- Holds a flat angle scale in front of and above a valve's neck; 200 a year.
- Datum: shaft axis and the neck's front face, whose top edge is 36 above the axis.
- Fixing to the neck: M3 threads at ±45, 24 up. The scale hides everything from 33 up.
- The scale is 2 thick and comes with countersunk M3 × 5 screws at ±45, 38 up.
- A pointer turns 5.5 in front of the neck, so carrier and scale together must stay behind that. The heads of the pointer's screws reach back to 2.1 from the neck and sweep a radius of 24 about the shaft.
- A cover lifts off upward past it, through an opening 101.6 wide.
- Dry indoor air, no load.

The depth left for this part is 5.5 − 2 = 3.5 mm, and the scale's screws need a thread in it. Sheet steel of 3 mm gives M3 six full turns, and the screws end flush at the back. So the carrier is S235, laser cut, drilled and tapped, then blackened.

It is a plate of 100 × 24 mm, from 19 to 43 above the axis. The lower pair of holes, 3.4 mm, fixes it to the neck below the scale's edge, so their heads stay clear of the scale. The upper pair is tapped for the scale, above the neck's top edge.

The pointer's screw heads pass through the carrier's own plane. An arch of 27 mm radius about the shaft clears their 24 mm sweep and leaves 16 mm of plate above it, which joins the two ends.

The part in CadQuery (millimetres):

```python
"""Scale carrier."""

import cadquery as cq

CLEAR = {3: 3.4, 5: 5.5, 6: 6.6, 8: 9}
SCALE_W = 100
SCALE_R = 3
SCALE_SCREWS = [(-45, 38), (45, 38)]
CARRIER_T, CARRIER_H, CARRIER_Z, CARRIER_ARCH = 3, 24, 19, 27
CARRIER_SCREWS = [(-45, 24), (45, 24)]

carrier = (
    cq.Workplane("XY")
    .center(0, CARRIER_Z + CARRIER_H / 2)
    .rect(SCALE_W, CARRIER_H)
    .extrude(CARRIER_T)
    .edges("|Z")
    .fillet(SCALE_R)
)
# clears the pointer's screws
carrier = carrier.cut(cq.Workplane("XY").circle(CARRIER_ARCH).extrude(CARRIER_T))
carrier = carrier.cut(
    cq.Workplane("XY").pushPoints(CARRIER_SCREWS).circle(CLEAR[3] / 2).extrude(CARRIER_T)
)
carrier = carrier.cut(
    cq.Workplane("XY").pushPoints(SCALE_SCREWS).circle(3 / 2).extrude(CARRIER_T)
)

result = carrier
```
